The motor of a small servo drives its gear train through this pinion, at up to 50,000 rpm and 0.27 mN m. Measured from the pinion's lower end, the 0.6 mm motor shaft enters 0.9 mm and has a flat that leaves 0.45 mm. The mating wheel is nylon, with 42 teeth of module 0.15 at 20°, 6.5 mm over its tips, its teeth thinned to 1.24 modules at the pitch circle. It lies from 0.05 to 0.65 mm up, with its axis 3.85 mm away, and should turn at about 10,700 rpm.

A fixed rib at 1.85 mm overlaps the pinion's edge but not its centre, and another wheel passes over at 1.95 mm. The teeth get a trace of grease. Plan for 200,000 a year.

50,000 over 10,700 rpm with 42 teeth asks for nine. Nine teeth and 42 at module 0.15 want 3.825 mm between centres, so the given 3.85 mm leaves 0.025 mm of room against binding.

A standard nine-tooth pinion at 20° would be undercut. I make its teeth 1.8 modules thick and 1.35 modules high above the pitch circle, which the wheel's thin, short teeth allow. Acetal runs well on nylon and moulds to size at this scale.

Only 0.25 mm of plastic lies between bore and tooth roots, so a hard press could split it. Across its round and its flat the bore has 0.005 mm of interference, just enough to centre it; the flat carries the torque and the rib above keeps the pinion on. It is 1.7 mm high, 0.15 mm short of the rib. The upper end is closed, stops on the shaft's tip and takes the one gate in its middle, where nothing touches. The teeth are chamfered there, so that the wheel slides into mesh.

The bore's corners beside the flat are rounded to only 0.02 mm, so that the edges of a sharp D shaft bite no more than 0.006 mm into each. At 0.1 mm they would bite 0.023 mm, which makes a hard press after all.

The part in CadQuery (millimetres):

```python
"""Pinion."""

import math
import cadquery as cq

SMALL_LEAD_IN = 0.15  # on both parts where they are too thin for more: axles and their bores, the ends of teeth
EDGE_BREAK = 0.08
PLAY = 0.05  # the lead-in cone ends this far inside the shaft's flat; centres are held to 0.02 and axles' bores to 0.005, as fine gears need
FINE_MODULE = 0.15
MOTOR_TEETH = 9
FINE_FORM = (FINE_MODULE, 20, 1.8, 1.35, 0.7)
TIP_CLEARANCE, ROOT_FILLET = 0.18, 0.5  # in modules; the axles' plays add to the first
PINION_H, PINION_BORE_H, PINION_BORE_CORNER_R = 1.7, 0.9, 0.02  # its end is closed, and stops on the shaft's tip; a rounder corner would press hard on the shaft's sharp edges
PINION_PRESS = 0.005  # only centres it: the flat carries the torque, and a rib in the cover keeps it on
MOTOR_SHAFT_D = 0.6
MOTOR_FLAT = 0.45


def polar(r, degrees):
    return r * math.cos(math.radians(degrees)), r * math.sin(math.radians(degrees))


def gear_outline(form, teeth):
    """Involute teeth with rounded roots. A pinion has a tooth on +X."""
    module, pressure_angle, thickness, addendum, mate_addendum = form
    pitch_r = module * teeth / 2
    base_r = pitch_r * math.cos(math.radians(pressure_angle))
    tip_r, root_r = pitch_r + module * addendum, pitch_r - module * (mate_addendum + TIP_CLEARANCE)
    foot_r = max(base_r, root_r + module * ROOT_FILLET)

    def involute(r):
        angle = math.acos(min(base_r / r, 1))
        return math.tan(angle) - angle

    def flank(middle, side):
        radii = [foot_r + (tip_r - foot_r) * part for part in (0, 0.1, 0.3, 0.6, 1)]
        return [polar(r, middle + side * math.degrees(thickness / teeth + involute(pitch_r) - involute(r))) for r in radii]

    step = 360 / teeth
    outline = cq.Workplane("XY").moveTo(*flank(0, -1)[0])
    for k in range(teeth):
        rising, falling = flank(k * step, -1), flank(k * step, 1)
        outline = (
            outline.threePointArc(rising[1], rising[2])
            .threePointArc(rising[3], rising[4])
            .lineTo(*falling[4])
            .threePointArc(falling[3], falling[2])
            .threePointArc(falling[1], falling[0])
            .threePointArc(polar(root_r, (k + 0.5) * step), flank((k + 1) * step, -1)[0])
        )
    return outline.close()


def pinion_tip_r(form, teeth):
    module, _, _, addendum, _ = form
    return module * (teeth / 2 + addendum)


def flatted_outline(d, across):
    """A round with a flat on +X."""
    return cq.Sketch().circle(d / 2).push([(across, 0)]).rect(d, d, mode="s").reset()


def edge_break(r, z, size):
    """Ring that chamfers the top edge of a toothed shaft."""
    return (
        cq.Workplane("XZ")
        .polyline([(r - 2 * size, z + size), (r + size, z - 2 * size), (r + size, z + size)])
        .close()
        .revolve(360, (0, 0), (0, 1))
    )


pinion = gear_outline(FINE_FORM, MOTOR_TEETH).extrude(PINION_H)
pinion = pinion.cut(edge_break(pinion_tip_r(FINE_FORM, MOTOR_TEETH), PINION_H, SMALL_LEAD_IN))

# Bore with a flat, which carries the torque
bore = (
    flatted_outline(MOTOR_SHAFT_D - PINION_PRESS, MOTOR_FLAT - PINION_PRESS)
    .vertices(">X")
    .fillet(PINION_BORE_CORNER_R)
    .reset()
)
pinion = pinion.cut(cq.Workplane("XY").placeSketch(bore).extrude(PINION_BORE_H))
lead_in = cq.Solid.makeCone((MOTOR_SHAFT_D + EDGE_BREAK) / 2, MOTOR_FLAT - MOTOR_SHAFT_D / 2 - PLAY, SMALL_LEAD_IN)
pinion = pinion.cut(cq.Workplane(obj=lead_in))

result = pinion
```
